Six square arm tubes, 18 mm wide and 60° apart, are clamped in a drone's hub, and this plate closes the hub from above. From the centre, with x along one arm, M3 studs come up at radii 98 and 158 on every arm and at (±22.5, ±22.5), where posts hold the plate off the one below. Rubber dampers with 5 mm necks button in at (±20, ±35), six 8 mm posts for a cover stand midway between the arms at radius 144, each screwed from below with a 2.9 mm screw, and radios on 40 x 18 mm tape pads lie along three arms at radius 128. Leads must pass up between the arms. A hard landing pushes inward with 1,150 N from each of the arms at 60, 120, 240 and 300°; 40 plates a year.

Compression decides this plate. At a stud hole a 19 mm spoke keeps 15.8 x 1.5 = 24 mm², so 1,150 N makes only 49 MPa, but thin sheet buckles long before it yields. The spokes therefore run into a broad middle, and four stud holes there tie it to the posts. I estimate buckling at 2,600 N an arm, to be tested.

It is laser-cut from 1.5 mm 6061-T6 and anodised. The spokes are just wide enough for the radios' 18 mm pads. Between them the windows run from radius 60 out to a rim only 8 mm wide, which is all that the cover posts need, and the leads rise through these windows. Their corners have a 5 mm radius.

The sixteen stud holes are 3.2 mm, so the plate drops over all the studs at once. The dampers get plain 5 mm holes, and there is a 40 mm eye in the centre.

The part in CadQuery (millimetres):

```python
"""Upper hub plate. A landing puts it in compression: four posts tie its middle to the lower plate."""

import math
import cadquery as cq

ARMS = (0, 60, 120, 180, 240, 300)  # rotors 1 to 6; the odd ones turn anticlockwise
BAYS = tuple(a + 30 for a in ARMS)  # the gaps between the arms
m3_close = 3.2
root_bolts = (98, 158)
post_r = 144
hub_t = 1.5
hub_tip, hub_tip_w, hub_spoke_w, hub_window_from, hub_window_r = 163, 30, 19, 60, 5
upper_rim_w = 8
hub_edge = hub_tip * math.cos(math.radians(30)) + hub_tip_w / 4  # in the bays
hub_eye_d = 40
board_screws = [(x, y) for x in (-22.5, 22.5) for y in (-22.5, 22.5)]  # 45 mm stack pattern
damper_neck_d = 5
dampers = [(x, y) for x in (-20, 20) for y in (-35, 35)]


def polar(r, angle, side=0):
    """The point r along the ray at this angle, and side to the left of it."""
    c, s = math.cos(math.radians(angle)), math.sin(math.radians(angle))
    return r * c - side * s, r * s + side * c


hub_holes = [polar(r, a) for a in ARMS for r in root_bolts]
hub_studs = hub_holes + board_screws


def hub_outline(rim_w):
    """Six spokes and a rim."""
    near, reach = hub_window_from, hub_edge - rim_w
    wide = lambda r: r * math.tan(math.radians(30)) - hub_spoke_w / 2 / math.cos(math.radians(30))
    outline = (
        cq.Workplane("XY")
        .polyline([polar(hub_tip, a, s * hub_tip_w / 2) for a in ARMS for s in (-1, 1)])
        .close()
        .extrude(hub_t)
        .edges("|Z")
        .fillet(6)
    )
    corners = [(near, -wide(near)), (reach, -wide(reach)), (reach, wide(reach)), (near, wide(near))]
    for a in BAYS:
        window = (
            cq.Workplane("XY")
            .polyline([polar(r, a, side) for r, side in corners])
            .close()
            .extrude(hub_t)
            .edges("|Z")
            .fillet(hub_window_r)
        )
        outline = outline.cut(window)
    return outline


result = (
    hub_outline(upper_rim_w)
    .faces(">Z")
    .workplane(origin=(0, 0, 0))
    .hole(hub_eye_d)
    .pushPoints(dampers)
    .hole(damper_neck_d)
    .pushPoints(hub_studs + [polar(post_r, a) for a in BAYS])
    .hole(m3_close)
)
```
